Electronics slide into a dry pressure tube on a tray that is screwed to one end cap, and this part holds up the tray's free end; 24 a year. The tube's bore is 171 mm, shrinking by about 0.3 mm at depth. On the way in the part passes a polished seal bore of 172 mm, where a scratch means a leak. Measured from the tube's axis, the tray ends in an upright flange with three M4 threads at x -50, 0 and 50, 22 mm below the axis. Two panel connectors with M16 × 1 threads, 20 mm across their flanges, sit at x ±70, 12 mm above it. Wires must be reachable past the part. It carries about 3 kg.

The seal bore settles the material: acetal slides over anodised aluminium without scratching it. The ring is a flat shape, milled from sheet of its own 6 mm thickness, so only the outline and holes are cut.

Its diameter is 170.4 mm. That leaves 0.6 mm in the bore, and still 0.3 mm when the tube shrinks at depth, so the ring is never squeezed.

A bar 20 mm high crosses the ring at the height of the tray's flange and has three 4.5 mm holes for its screws. Above and below it the ring is open, out to 57 mm each side, so that wires can be reached. The sides stay 28 mm wide at mid-height because the connectors screw straight into them; about 5 mm of material remains between thread and window, and 6 mm to the rim. Window corners are rounded to 6 mm.

The model, in build123d:

```python
"""Tray ring. It carries the tray's free end and the two connectors for the rear cap's leads, and slides over the seal bore without marking it."""

from build123d import *

PITCH = {3: 0.5, 4: 0.7, 5: 0.8, 6: 1, 8: 1.25, 10: 1, 12: 1.25, 16: 1, 20: 1.5}
CLEAR = {3: 3.4, 4: 4.5, 5: 5.5, 6: 6.6, 8: 9}
PORTS_Z = 12
TUBE_R = 95
TUBE_BORE_R = 85.5
TRAY_SCREWS = [(x, -22) for x in (-50, 0, 50)]
TRAY_RING_R, TRAY_RING_T, TRAY_RING_WINDOW_R, TRAY_RING_BAR = TUBE_BORE_R - 0.3, 6, 75, (-32, -12)
TRAY_RING_WINDOW_W = 114
CHASSIS_PLUG_X = 70
ON = (Align.CENTER, Align.CENTER, Align.MIN)
UNDER = (Align.CENTER, Align.CENTER, Align.MAX)
CUT, KEEP = Mode.SUBTRACT, Mode.INTERSECT


def on_top(points, z):
    return [Pos(x, y, z) for x, y in points]


def hole(places, d, depth):
    with Locations(*places):
        Cylinder(d / 2, depth, align=UNDER, mode=CUT)


def tapped(places, d, depth):
    """A thread at its major diameter, with the tap drill's run-out below it."""
    hole(places, d, depth)
    hole(places, d - PITCH[d], depth + 2.5 * PITCH[d])


def span(x0, x1, y0, y1, mode=Mode.ADD):
    with Locations(((x0 + x1) / 2, (y0 + y1) / 2)):
        Rectangle(abs(x1 - x0), abs(y1 - y0), mode=mode)


CHASSIS_PLUGS = [(s * CHASSIS_PLUG_X, PORTS_Z) for s in (1, -1)]

with BuildPart() as ring:
    Cylinder(TRAY_RING_R, TRAY_RING_T, align=ON)
    with BuildSketch() as windows:
        Circle(TRAY_RING_WINDOW_R)
        Rectangle(TRAY_RING_WINDOW_W, 2 * TUBE_R, mode=KEEP)
        span(-TUBE_R, TUBE_R, *TRAY_RING_BAR, CUT)
        fillet([v for v in windows.vertices() if abs(v.Y) > 1], 6)
    extrude(amount=TRAY_RING_T, mode=CUT)
    hole(on_top(TRAY_SCREWS, TRAY_RING_T), CLEAR[4], TRAY_RING_T)
    tapped(on_top(CHASSIS_PLUGS, TRAY_RING_T), 16, TRAY_RING_T)

result = ring.part
```
